- The point where a power cabinet's earths meet: it joins the user's earth cable to the welded frame.
- Datum: an M10 bolt that stands out of the mounting plate and takes the user's lug.
- Frame stud: M10, 115 below the datum. It is welded, so it may be 1.5 out of place in any direction. Its seat is level with the plate.
- Two more earth wires end in M5 ring lugs, on threads in the plate 33 and 57 to the left of the datum.
- Free room: 130 to the left, 90 to the right.
- Fault current: 10 kA, cleared within 0.1 s. No current in normal use.
- It must stay a good contact for years without care.
- Sixty are needed a year.

All four points lie in one plane, so a flat L does the job without a bend. It is laser cut from 5 mm ETP copper and tinned, which keeps the contact faces sound.

Both arms are 25 wide, a section of 125 mm². The narrowest place is beside the frame stud's hole: (25 − 13.5) × 5 = 57 mm². With the usual constant of 143 for copper, that stands 10 kA for (143 × 57 / 10,000)² = 0.66 s, well over the 0.1 s needed.

The frame stud's hole is 13.5, which gives an M10 stud 1.75 of float each way and covers the welding error. The datum bolt's hole is a normal 11, and fixes the bar. Two 5.5 mm holes in the level arm take the small wires, 24 apart so that their lugs lie side by side.

The model, in CadQuery:

```python
"""Earth bar. The datum bolt is at x = -210, y = 0; y points up, and z out of the mounting plate, whose face is z = 0."""

import cadquery as cq


def row(count, pitch, middle=0):
    return [middle + (k - (count - 1) / 2) * pitch for k in range(count)]


CLEAR = {3: 3.4, 4: 4.5, 5: 5.5, 6: 6.6, 8: 9, 10: 11, 12: 13.5}
HEIGHT = 1900
BASE = 140
TUBE = 50
MID = BASE + HEIGHT / 2
OPEN_H = HEIGHT - 2 * TUBE
BEARER = 30
GEAR_BEARER_ZS = row(2, OPEN_H - BEARER, MID)
BAR_T = 5
EARTH_Z, EARTH_W, EARTH_WAYS, EARTH_BOLT_X = 320, 25, row(2, 24, -255), -210
MAIN_EARTH = (EARTH_BOLT_X, GEAR_BEARER_ZS[0])  # the earth bar, 125 mm2, runs down to a stud on the frame


def slab(w, h, thickness, at, r):
    """An extruded rectangle, with corners of radius r."""
    return (
        cq.Workplane("XY")
        .center(*at)
        .rect(w, h)
        .extrude(thickness)
        .edges("|Z")
        .fillet(r)
    )


left, right, drop = EARTH_WAYS[0] - 12, EARTH_BOLT_X + 18, EARTH_Z - MAIN_EARTH[1]

bar = slab(right - left, EARTH_W, BAR_T, ((left + right) / 2, 0), 2).union(
    slab(EARTH_W, drop + EARTH_W, BAR_T, (EARTH_BOLT_X, -drop / 2), 2)
)

result = (
    bar.faces(">Z")
    .workplane(origin=(0, 0, 0))
    .pushPoints([(x, 0) for x in EARTH_WAYS])
    .hole(CLEAR[5])
    .pushPoints([(EARTH_BOLT_X, 0)])
    .hole(CLEAR[10])
    .pushPoints([(EARTH_BOLT_X, -drop)])
    .hole(CLEAR[12])
)
```
